Please design the toothed body of a small spur gear that customers clamp to their own shaft. We need 3,000 a year, in batches, at low cost.

Measure along the axis from the back face.
- **Shaft:** 6 mm h6, right through, round or with a 0.5 mm deep flat.
- **Mate:** an identical gear at 25 mm centres, module 1, 20 degrees, ISO 53. Its teeth span 0 to 10 mm. Allow 0.08 mm backlash for the pair.
- **Clamping screw:** M4 x 0.7, 6 mm long, radial, at 13.7 mm and 37 degrees round from a tooth's centre, though any angle would work. Its last 1 mm is a bare conical point. Seated, its outer end lies 8.5 to 9 mm from the axis and must not protrude. It presses with about 2,750 N.

Overall length may reach 20 mm. Tooth force is 88 N steady and 240 N at starts, greased, indoors.

The mate fixes 25 teeth and a 27 mm tip diameter. Each tooth is thinned by 0.04 mm, half the pair's backlash.

The screw is wider than a tooth gap, so it goes in a plain hub beside the 10 mm wheel. At 20 mm diameter the hub's crown stands at least 1 mm above the seated screw, and the hub stays under the 22.5 mm root circle, so a hob runs out over it freely. The hub ends at 18 mm, which leaves metal on both sides of the thread. The hole passes through one wall only, and its countersink clears the thread all round the curved mouth.

I turn it from C45 bar, then drill, tap, ream and hob it. Root stress at starts is 240 / (10 x 0.34) = 71 MPa, so the steel needs no hardening for strength. Black oxide and oil suit indoor use and leave the H7 bore to size. Chamfers of 0.5 mm lead the shaft in, and 0.8 mm chamfers protect the tooth ends.

CAD program (CadQuery, mm):

```python
"""Gear."""

from math import acos, cos, pi, radians, sin, tan
import cadquery as cq

MODULE = 1
TEETH = 25
PRESSURE_ANGLE = 20
BACKLASH = 0.04  # off each tooth's thickness
FACE_WIDTH = 10
TIP_CHAMFER = 0.8
ROOT_FILLET = 0.38 * MODULE
PITCH_R = MODULE * TEETH / 2
TIP_R = PITCH_R + MODULE
ROOT_R = PITCH_R - 1.25 * MODULE
BASE_R = PITCH_R * cos(radians(PRESSURE_ANGLE))
HUB_D = 20
HUB_LENGTH = 8
HUB_CHAMFER = 0.6
HUB_FILLET = 0.5
BORE_D = 6  # ISO 286 H7, for a 6 h6 shaft
BORE_CHAMFER = 0.5
LENGTH = FACE_WIDTH + HUB_LENGTH
SCREW_D = 4
COUNTERSINK_D = 4.6  # at the hub's crown, to clear the thread all round the curved mouth
SCREW_AT = FACE_WIDTH + (HUB_LENGTH - HUB_CHAMFER) / 2  # midway between wheel and hub chamfer
SCREW_ANGLE = 37  # round the axis from the tooth centred on +x
SCREW_MOUTH = cq.Plane(
    origin=(
        HUB_D / 2 * cos(radians(SCREW_ANGLE)),
        HUB_D / 2 * sin(radians(SCREW_ANGLE)),
        SCREW_AT,
    ),
    xDir=(0, 0, -1),
    normal=(cos(radians(SCREW_ANGLE)), sin(radians(SCREW_ANGLE)), 0),
)


def flank_point(radius, side):
    """A point on an involute flank of a tooth gap that lies on +x."""
    alpha, phi = radians(PRESSURE_ANGLE), acos(BASE_R / radius)
    half_gap = (pi * MODULE / 2 + BACKLASH) / (2 * PITCH_R)
    angle = half_gap + (tan(phi) - phi) - (tan(alpha) - alpha)
    return radius * cos(angle), side * radius * sin(angle)


# Blank: wheel and hub in one, the back face on z = 0
gear = (
    cq.Workplane("XZ")
    .moveTo(BORE_D / 2, BORE_CHAMFER)
    .lineTo(BORE_D / 2, LENGTH - BORE_CHAMFER)
    .lineTo(BORE_D / 2 + BORE_CHAMFER, LENGTH)
    .lineTo(HUB_D / 2 - HUB_CHAMFER, LENGTH)
    .lineTo(HUB_D / 2, LENGTH - HUB_CHAMFER)
    .lineTo(HUB_D / 2, FACE_WIDTH + HUB_FILLET)
    .tangentArcPoint((HUB_FILLET, -HUB_FILLET))
    .lineTo(TIP_R - TIP_CHAMFER, FACE_WIDTH)
    .lineTo(TIP_R, FACE_WIDTH - TIP_CHAMFER)
    .lineTo(TIP_R, TIP_CHAMFER)
    .lineTo(TIP_R - TIP_CHAMFER, 0)
    .lineTo(BORE_D / 2 + BORE_CHAMFER, 0)
    .close()
    .revolve(360, (0, 0), (0, 1))
)

# One tooth gap with rounded roots, repeated round the wheel
outside = TIP_R + MODULE / 4
radii = [BASE_R + (outside - BASE_R) * (i / 8) ** 2 for i in range(9)]
upper, lower = [[flank_point(radius, side) for radius in radii] for side in (1, -1)]
root_x, root_y = [ROOT_R / BASE_R * c for c in upper[0]]
gap = (
    cq.Workplane("XY")
    .moveTo(root_x, -root_y)
    .threePointArc((ROOT_R, 0), (root_x, root_y))
    .lineTo(*upper[0])
    .spline(upper[1:], includeCurrent=True)
    .lineTo(*lower[-1])
    .spline(lower[-2::-1], includeCurrent=True)
    .close()
    .extrude(FACE_WIDTH)
    .edges("|Z")
    .edges("<X")
    .fillet(ROOT_FILLET)
)
gaps = (
    cq.Workplane("XY")
    .polarArray(0, 180 / TEETH, 360, TEETH)
    .eachpoint(lambda loc: gap.val().moved(loc))
)
gear = gear.cut(gaps)

# ISO 261 M4 thread through one wall of the hub
gear = gear.copyWorkplane(cq.Workplane(SCREW_MOUTH)).cskHole(
    SCREW_D, COUNTERSINK_D, 90, depth=HUB_D / 2
)

result = gear
```
